Between the cylinder and the two-part head of an air clamp sits one piece that closes the bore, guides the rod and joins both. Lengths run from the cylinder's end face; heights from the rod axis.

- Cylinder: oval bore 49 × 72 mm, 6 bar, M6 threads on 35 × 70 mm. The piston comes within 15.7 mm.
- Rod: 16 mm, with a bought bush 22 × 20 mm and a lip seal 22 × 5 mm, changed from the piston's side.
- Head: room 46.6 × 84.6 mm for 10.3 mm, then 30.1 × 62 mm up to 27.5 mm. For screw heads it stays 46.6 mm wide up to 20 mm, from 28 to 42.3 mm above and below the rod. It has 5 mm cross holes at 18 mm, 19 mm above and below the rod.
- A 14.4 mm sensor slot in the head's top must be closed up to 50 mm height. An M5 screw enters from above at 5 mm.
- Pull 1.8 kN. The cylinder must come off with the head closed. 3,000 a year.

Everything here is prismatic and the loads are small, so the piece is milled from 6061-T6 flat bar.

An oval spigot, 8 mm long with 0.1 mm of play a side, plugs the bore and carries an O-ring groove. The flange, 46 × 84 × 10 mm, takes the four M6 screws. From it a tongue of 30 × 53 × 16 mm reaches into the head. Two 5 mm pins cross the tongue and can be driven out from either side, so the head stays closed. Each bears 900 / (5 × 30) = 6 MPa, with 5.5 mm of metal between hole and tongue end.

The bush is pressed in from the tongue to the floor of its seat. The seal snaps behind a 20.8 mm lip in the spigot, where it can be reached once the cylinder is off. A 14.3 mm lug on the flange closes the sensor slot and holds the M5 thread.

The part in CadQuery (millimetres):

```python
"""Front end."""

import cadquery as cq

BODY_H = 100
LEAD = 0.5  # lead-in chamfer of bores and shaft ends
G14 = 13.157  # ISO 228 G1/4
TAP_DRILL = {3: 2.5, 4: 3.3, 5: 4.2, 6: 5, 8: 6.8, 10: 8.5, G14: 11.8}
CLEAR = {3: 3.4, 4: 4.5, 5: 5.5, 6: 6.6, 8: 9, 10: 10.5}
BORE_W = 49
BORE_H = 72
BOLT_X, BOLT_Z = 35, 70
BOLTS = [(sx * BOLT_X / 2, sz * BOLT_Z / 2) for sx, sz in ((-1, 1), (1, 1), (1, -1), (-1, -1))]
SPIGOT_L, SPIGOT_PLAY = 8, 0.1  # play a side
END_GROOVE_W = 3
END_GROOVE_DEPTH = 1.55
END_GROOVE_AT = 4
FLANGE_W, FLANGE_H, FLANGE_T, FLANGE_R, LUG_W = 46, 84, 10, 3, 14.3  # the lug closes the rear of the sensor slot
TONGUE_W, TONGUE_H, TONGUE_L, TONGUE_R = 30, 53, 16, 2  # pinned between the shells
CROSS_PIN_D = 5
CROSS_PIN_SPACING = 38
CROSS_PIN_AT = FLANGE_T + TONGUE_L / 2
ROD_BUSH_D, ROD_BUSH_L = 22, 20  # ISO 2795; pressed to the floor of its seat, it lies flush with the tongue
ROD_SEAL_D = 22
ROD_SEAL_ROOM = 5.5
ROD_HOLE = 16.5
ROD_SEAL_LIP_D, ROD_SEAL_LIP_T = 20.8, 2  # the seal snaps into its own groove from the piston's side
LUG_THREAD, LUG_DEPTH = 11, 13.5


def oval(z, height, inset=0):
    """The section of the bore, made smaller all round, extruded from z."""
    return (
        cq.Workplane("XY", origin=(0, 0, z))
        .slot2D(BORE_H - 2 * inset, BORE_W - 2 * inset, 90)
        .extrude(height)
    )


def hole(*steps, lead=LEAD):
    """The room of a stepped hole (diameter, depth) below z = 0, with a chamfered mouth."""
    profile, top = [(0, 0), (steps[0][0] / 2 + lead, 0)], lead
    for diameter, depth in steps:
        profile += [(diameter / 2, -top), (diameter / 2, -depth)]
        top = depth
    profile.append((0, -top))
    return cq.Workplane("XZ").polyline(profile).close().revolve(360, (0, 0, 0), (0, 1, 0))


def tapped(size, thread, depth):
    return hole((size, thread), (TAP_DRILL[size], depth), lead=0.3)


def spigot():
    """The oval plug for the cylinder's bore, with its seal groove."""
    plug = oval(-SPIGOT_L, SPIGOT_L, SPIGOT_PLAY).faces("<Z").edges().chamfer(LEAD)
    groove_z = -END_GROOVE_AT - END_GROOVE_W / 2
    groove = oval(groove_z, END_GROOVE_W, -1).cut(oval(groove_z, END_GROOVE_W, END_GROOVE_DEPTH))
    return plug.cut(groove)


flange = (
    cq.Workplane("XY")
    .box(FLANGE_W, FLANGE_H, FLANGE_T, centered=(True, True, False))
    .edges("|Z and <Y")
    .fillet(FLANGE_R)
)
lug = cq.Workplane("XY").box(LUG_W, BODY_H / 2, FLANGE_T, centered=(True, False, False))
tongue = (
    cq.Workplane("XY")
    .box(TONGUE_W, TONGUE_H, FLANGE_T + TONGUE_L, centered=(True, True, False))
    .edges("|Z")
    .fillet(TONGUE_R)
    .faces(">Z")
    .edges()
    .chamfer(LEAD)
)
end = flange.union(lug).union(tongue).union(spigot())

rod_hole = hole((ROD_BUSH_D, ROD_BUSH_L), (ROD_HOLE, FLANGE_T + TONGUE_L + SPIGOT_L))
end = end.cut(rod_hole.translate((0, 0, FLANGE_T + TONGUE_L)))

rod_seal = hole((ROD_SEAL_LIP_D, ROD_SEAL_LIP_T), (ROD_SEAL_D, ROD_SEAL_LIP_T + ROD_SEAL_ROOM))
end = end.cut(rod_seal.rotate((0, 0, 0), (1, 0, 0), 180).translate((0, 0, -SPIGOT_L)))

end = end.cut(cq.Workplane("XY").pushPoints(BOLTS).circle(CLEAR[6] / 2).extrude(FLANGE_T))

cross_pin = hole((CROSS_PIN_D, TONGUE_W)).rotate((0, 0, 0), (0, 1, 0), 90)
for s in (-1, 1):
    end = end.cut(cross_pin.translate((TONGUE_W / 2, s * CROSS_PIN_SPACING / 2, CROSS_PIN_AT)))

lug_hole = tapped(5, LUG_THREAD, LUG_DEPTH).rotate((0, 0, 0), (1, 0, 0), -90)
end = end.cut(lug_hole.translate((0, BODY_H / 2, FLANGE_T / 2)))

result = end
```
